Inside an ion source, this support steadies a rod magnet and carries the gas inlet block and the anode's plug socket. Datum: the body's axis, angles from +X.

- **Standing on:** three spacers with M3 screws at radius 23.6 mm, at 15°, 135° and 255°.
- **Magnet:** 13 mm across, on the axis, passing through. Its flux must not be shunted here.
- **Gas block:** on top, its nozzle at radius 15 mm, -30°. Two M3 screws come down through it, 8 mm to each side, square to that radius.
- **Socket:** a ceramic bush at radius 23.6 mm, 60°. Its oblong neck, 4.8 x 6.6 mm with the long way along Y, goes 2.6 mm in and must not turn when the lug's nuts are tightened.

Leads 4 mm thick rise at radius 34 mm. Unplugging the anode pulls up to 20 N. It is near 500 °C, in vacuum. We build 150 sources a year, one in each.

A magnetic plate round the middle of the magnet would draw off flux meant for its top, so this ring is 304 stainless. It is flat, and laser cutting gives the outline and the plain openings in one step; the two M3 threads for the gas block are tapped afterwards.

At 3 mm thick it gives those threads six turns, and it takes the whole 2.6 mm of the bush's key with 0.4 mm to spare. The key sits in a 5 x 6.8 mm slot, 0.1 mm clear all round, so nut torque goes into the ring and not into the wires.

The 13.3 mm bore leaves 0.15 mm round the magnet: close enough to keep it upright, loose enough to drop the ring over it. The ring is 58 mm across. That leaves 3.7 mm of metal outside the spacer screws' 3.4 mm holes, and 3 mm between the rim and the rising leads.

The model, in build123d:

```python
"""Small ring."""

from math import cos, radians, sin
from build123d import *

CLEAR = {3: 3.4, 4: 4.5, 5: 5.5}
RING_T = 3
SMALL_D, SMALL_BORE = 58, 13.3
STANDOFF_ANGLES = (15, 135, 255)
BUSH_HOLE = 5
KEY_STRETCH = 1.8
STACK_R = 23.6
PIN_ANGLE = 60
GAS_ANGLE = -30
GAS_R = 15
BLOCK_PITCH = 16
UP = (Align.CENTER, Align.CENTER, Align.MIN)


def polar(r, angle, across=0):
    a = radians(angle)
    return r * cos(a) - across * sin(a), r * sin(a) + across * cos(a)


def around(r, angles):
    return [polar(r, angle) for angle in angles]


AXIS = [(0, 0)]
PIN_AT = [polar(STACK_R, PIN_ANGLE)]
STANDOFF_AT = around(STACK_R, STANDOFF_ANGLES)
KEEPER_AT = [(0, side * BLOCK_PITCH / 2) for side in (-1, 1)]
BLOCK_AT = [polar(GAS_R, GAS_ANGLE, y) for _, y in KEEPER_AT]
SMALL_HOLES = [(CLEAR[3], STANDOFF_AT), (SMALL_BORE, AXIS)]


def pierce(holes):
    """Through holes along z in the piece that is being built."""
    for d, places in holes:
        with Locations(*places):
            Hole(d / 2)


def key_slots(places):
    """Oblong holes for the terminals' bushes, in the ring that is being built."""
    with BuildSketch() as slots, Locations(*places):
        SlotCenterToCenter(KEY_STRETCH, BUSH_HOLE, rotation=90)
    extrude(slots.sketch, RING_T, mode=Mode.SUBTRACT)


with BuildPart() as ring:
    Cylinder(SMALL_D / 2, RING_T, align=UP)
    pierce(SMALL_HOLES + [(3, BLOCK_AT)])
    key_slots(PIN_AT)

result = ring.part
```
